Hatches on a robot shut against small fixed catches. One catch must serve two bought latches. Datum: the latch's axis, with the hatch shut.

- Above is a steel shelf, underside 23 up, 4.8 thick, which may be slotted. At the side hatches it covers the whole catch; at the front and rear hatches it begins 3.8 to one side of the axis, away from the plunger.
- The latch barrel ends at the catch's front face. Its hook stands 5.26 behind that face.
- Push latch: nose 8.4 across, hook 5 wide reaching 7.5 below the axis; it lifts by 4 to release.
- Turn latch: cam 6 wide reaching 7.6 below the axis; it turns a quarter to release.
- The latch rises about 4 as the hatch swings out.
- A spring plunger, M10 body, pushes the hatch ajar from a point 18 to one side at the same height.
- A pull of 100 N on the latch.
- 3200 a year.

One flat plate can be catch, plunger holder and its own locator. The latch leaves 5.26 between barrel and hook, so 4.76 plate fits with 0.5 of play.

The window's sill is 5.2 below the axis. The push latch's nose clears it by 1, the hook catches by 2.3, and lifting by 4 frees it. The window is 18 wide because the cam, turned sideways, reaches 7.6 from the axis. It goes up to 17 above the axis, since the latch rises as the hatch swings.

Under the window a bar 7.8 high remains. A 100 N pull in the middle of its 18 mm span gives about 15 MPa. At the front and rear hatches the leg beside the window, 13 wide, carries that pull to the shelf alone. With a lever of 23 up to the window's top and 15.5 sideways, it sees about 48 MPa in bending and 20 MPa in torsion, so S355 is ample. The M10 thread for the plunger lies beside the window with 4 mm between them.

A tab 12 wide enters a slot in the shelf and places the keeper for welding. The piece is laser-cut, drilled and tapped, then coated with the chassis.

The model, in build123d:

```python
"""Keeper. x is from the latch's axis, y up from the floor: the axis is at y = 195."""

import math
from collections import namedtuple
from functools import cache
from build123d import *

PLATE = 4.76
PITCH = {3: 0.5, 4: 0.7, 5: 0.8, 6: 1, 8: 1.25, 10: 1.5, 12: 1.75}  # ISO coarse threads
WALL = 3
BROW_Z = 215
LATCH_Z = 195
SHELF_Z = BROW_Z + WALL
SHELF_TOP = SHELF_Z + PLATE
KEEPER_FOOT, KEEPER_TAB = 182, (10, 22)  # the tab, from the latch's axis, sets each keeper in a slot of the shelf
KEEPER_Z = LATCH_Z - 5.2
KICK_AT = 18
CUT = Mode.SUBTRACT
UP, DOWN = (0, 0, 1), (0, 0, -1)
Bore = namedtuple("Bore", "kind at way d depth blind sink pitch", defaults=(0, 0, 0))


def drilled(d, spots, t, kind="drill", sink=0):
    """Holes down through a plate that lies on z = 0."""
    return [Bore(kind, (x, y, t), DOWN, d, t, sink=sink) for x, y in spots]


def tapped(d, spots, t, pitch=0):
    return [hole._replace(pitch=pitch) for hole in drilled(d, spots, t, "tap")]


def tan(angle):
    return math.tan(math.radians(angle))


def rect(x0, x1, y0, y1, r=0):
    (x0, x1), (y0, y1) = sorted((x0, x1)), sorted((y0, y1))
    return [(x0, y0, r), (x1, y0, r), (x1, y1, r), (x0, y1, r)]


def outline(corners):
    """A sketch through corners (x, y) or (x, y, radius)."""
    turn = sum(a[0] * b[1] - a[1] * b[0] for a, b in zip(corners, corners[1:] + corners[:1]))
    with BuildSketch(mode=Mode.PRIVATE) as sketch:
        Polygon(*[c[:2] for c in corners[::1 if turn > 0 else -1]], align=None)
        for x, y, r in (c for c in corners if len(c) > 2 and c[2]):
            fillet(sketch.vertices().sort_by_distance((x, y, 0))[0], r)
    return sketch.sketch


def discs(d, spots=((0, 0),)):
    with BuildSketch(mode=Mode.PRIVATE) as sketch:
        with Locations(*spots):
            Circle(d / 2)
    return sketch.sketch


def prism(shape, start, end, plane=Plane.XY, mode=Mode.ADD, taper=0):
    """Extrudes a sketch, or a list of corners, between two heights over a plane; a taper narrows it toward the end."""
    faces = (plane.offset(start) * (outline(shape) if isinstance(shape, list) else shape)).faces()
    way = plane.z_dir * (1 if end > start else -1)
    extrude([f if f.normal_at().dot(way) > 0 else -f for f in faces], abs(end - start), taper=taper, mode=mode)


def bore(holes):
    """Cuts machined holes; threads are plain, at the major diameter."""
    tools = []
    for h in holes:
        wall = [(h.sink, 0), (h.d, (h.sink - h.d) / 2)] if h.sink else [(h.d, 0)]
        wall += [(h.d, h.depth)]
        if h.blind:
            core = {"tap": h.d - (h.pitch or PITCH.get(h.d, 0)), "ream": h.d - 0.5, "drill": h.d}[h.kind]
            wall += [(core, h.depth), (core, h.blind)] * (h.kind != "drill") + [(0, h.blind + core / 2 / tan(59))]
        else:
            wall += [(0, h.depth)]
        section = Plane.XZ * outline([(0, 0)] + [(d / 2, z) for d, z in wall])
        tools.append(Plane(h.at, z_dir=h.way) * Solid.revolve(section.face(), 360, Axis.Z))
    if tools:
        add(tools, mode=CUT)


def plate(corners, t, windows=(), rounds=(), holes=()):
    """A flat piece on z = 0: outline, cut windows, cut round holes (d, x, y), machined holes."""
    with BuildPart() as piece:
        prism(corners, 0, t)
        cuts = [outline(w) for w in windows] + [discs(d, [(x, y)]) for d, x, y in rounds]
        if cuts:
            extrude([c.face() for c in cuts], t, dir=UP, mode=CUT)
        bore(holes)
    return piece.part


KEEPER_HOLES = tapped(10, [(-KICK_AT, LATCH_Z)], PLATE)


@cache
def make_keeper():
    (heel, toe), back, tip = KEEPER_TAB, -KICK_AT - 11, SHELF_TOP - 0.5
    corners = [(back, KEEPER_FOOT, 2), (toe, KEEPER_FOOT, 2), (toe, tip), (heel, tip), (heel, SHELF_Z), (back, SHELF_Z)]
    return plate(corners, PLATE, [rect(-9, 9, KEEPER_Z, LATCH_Z + 17, 2)], holes=KEEPER_HOLES)


result = make_keeper()
```
